The last wheel of a servo's gear train turns the output with up to 0.216 N m, driven by an 8-tooth pinion of module 0.4, 20° and profile shift +0.4, whose parallel axis is 7 mm away. With heights from the wheel's underside, the pinion's teeth reach 3.1 mm; a 6×10×2.5 mm ball bearing, inner ring 7.2 mm across, sits from 3.2 to 5.7 mm and must slip off by hand; and a separate output shaft enters from above, bears on a shoulder at 5.9 mm and runs on downward as a 2.5 mm stem. A 1.5×4 mm grooved pin at 3.5 mm radius hangs 2.1 mm below the wheel and meets a stop with 62 N, a fixed ring of 5 mm outside diameter lies 0.15 mm under it for thrust, and the housing's bore round the teeth is 11.58 mm; 100,000 a year.

A pinion of 8 teeth at 7 mm leaves 27 for the wheel, and a shift of −0.4 brings it to 11.28 mm over the tips, inside the housing. Free-cutting brass is turned, broached and hobbed; a 3 mm face carries the 40 N at the teeth.

The hub is the bearing's journal, 5.99 mm so that the bearing slips. A 6.8 mm collar lifts the inner ring clear of the teeth.

The shaft is keyed by a hole with two flats, 2.8 mm apart in a 3.8 mm circle. This press fit lies in the wheel's body, below the bearing. Under the bearing the bore is a 4.6 mm slip fit, so the thin journal doesn't swell. At stall the flats see 216 / (2 × 1.28² / 3 × 2.35) = about 84 MPa at their edges.

A well 0.3 mm deep underneath hides the riveted end of the shaft from the thrust ring. The stop pin's hole is 1.9 mm deep and opens downward, with 0.5 mm of brass left to the tooth roots.

CAD program (CadQuery, mm):

```python
"""Output wheel. Its origin is its underside; its hub is the journal for the ball bearing."""

import math
import cadquery as cq


class Gear:
    def __init__(self, module, teeth, shift, z, face):
        self.module, self.teeth, self.shift, self.z, self.face = module, teeth, shift, z, face


COARSE = 0.4  # the last mesh carries 40 N at stall
PRESSURE_ANGLE, SHIFT = 20, 0.4
BACKLASH, PINION_THINNING = 0.05, 0.008  # in each mesh, room for the scatter of the moulded centres; the pinion's share of it
OUTPUT_WHEEL = Gear(COARSE, 27, -SHIFT, 22.9, 3)
FINE_LEAD_IN = 0.1
SLIP = 0.01  # the journal is this much smaller than the bearing's bore: the bearing lifts off and leaves the gears in place


def tip_d(gear):
    return gear.module * (gear.teeth + 2 + 2 * gear.shift)


def thinning(gear):
    """What comes off a gear's teeth for backlash: the wheels give most of it, since the pinions' tips are narrow."""
    return PINION_THINNING if gear.shift > 0 else BACKLASH - PINION_THINNING


class Pin:
    def __init__(self, d, length, z):
        self.d, self.length, self.z = d, length, z


STOP_PIN = Pin(1.5, 4, 20.8)
STOP_RADIUS = 3.5
SPLINE_Z = 28.8
BEARING_BORE = 6
BEARING_Z = 26.1
COLLAR_D = 6.8
PILOT_D = 4.6
PILOT_DEPTH = 2.9
KEY_D = 3.8
KEY_FLATS = 2.8
RIVET_WELL_D = 4.3
RIVET_WELL_DEPTH = 0.3


def polar(radius, degrees):
    return radius * math.cos(math.radians(degrees)), radius * math.sin(math.radians(degrees))


def teeth(gear):
    """The outline of an involute gear, with a tooth on +x."""
    alpha, pitch_r = math.radians(PRESSURE_ANGLE), gear.module * gear.teeth / 2
    base_r, root_r = pitch_r * math.cos(alpha), pitch_r - gear.module * (1.25 - gear.shift)
    tip_r, foot_r = tip_d(gear) / 2, max(base_r, root_r)
    thickness = gear.module * (math.pi / 2 + 2 * gear.shift * math.tan(alpha)) - thinning(gear)

    def half(r):
        roll = math.acos(min(base_r / r, 1))
        return math.degrees(thickness / (2 * pitch_r) + math.tan(alpha) - alpha - math.tan(roll) + roll)

    middle_r, step = 0.55 * foot_r + 0.45 * tip_r, 360 / gear.teeth
    outline = cq.Workplane("XY").moveTo(*polar(root_r, -half(foot_r)))
    for at in (k * step for k in range(gear.teeth)):
        if foot_r > root_r:
            outline = outline.lineTo(*polar(foot_r, at - half(foot_r)))
        outline = (
            outline
            .threePointArc(polar(middle_r, at - half(middle_r)), polar(tip_r, at - half(tip_r)))
            .threePointArc(polar(tip_r, at), polar(tip_r, at + half(tip_r)))
            .threePointArc(polar(middle_r, at + half(middle_r)), polar(foot_r, at + half(foot_r)))
        )
        if foot_r > root_r:
            outline = outline.lineTo(*polar(root_r, at + half(foot_r)))
        outline = outline.threePointArc(polar(root_r, at + step / 2), polar(root_r, at + step - half(foot_r)))
    return outline.close()


def key():
    """The section that keys the output wheel to its shaft."""
    return cq.Sketch().circle(KEY_D / 2).rect(KEY_FLATS, 2 * KEY_D, mode="i")


collar_top, top = BEARING_Z - OUTPUT_WHEEL.z, SPLINE_Z - OUTPUT_WHEEL.z
stop_depth = STOP_PIN.z + STOP_PIN.length - OUTPUT_WHEEL.z

result = (
    teeth(OUTPUT_WHEEL)
    .extrude(OUTPUT_WHEEL.face)
    .union(cq.Workplane("XY").circle(COLLAR_D / 2).extrude(collar_top))
    .union(cq.Workplane("XY").circle((BEARING_BORE - SLIP) / 2).extrude(top))
    .faces(">Z").edges().chamfer(2 * FINE_LEAD_IN)
    .faces(">Z").workplane(origin=(0, 0, top))
    .cskHole(PILOT_D, PILOT_D + 2 * FINE_LEAD_IN, 90, PILOT_DEPTH)
    .cut(cq.Workplane(obj=cq.Solid.makeCone(
        KEY_FLATS / 2 - 0.1, PILOT_D / 2, 0.35, cq.Vector(0, 0, top - PILOT_DEPTH - 0.35)
    )))
    .cut(cq.Workplane("XY").placeSketch(key()).extrude(top))
    .cut(cq.Workplane("XY").circle(RIVET_WELL_D / 2).extrude(RIVET_WELL_DEPTH))
    .cut(cq.Workplane("XY").center(-STOP_RADIUS, 0).circle(STOP_PIN.d / 2).extrude(stop_depth))
    .cut(cq.Workplane(obj=cq.Solid.makeCone(
        STOP_PIN.d / 2 + FINE_LEAD_IN, STOP_PIN.d / 2, FINE_LEAD_IN, cq.Vector(-STOP_RADIUS, 0, 0)
    )))
)
```
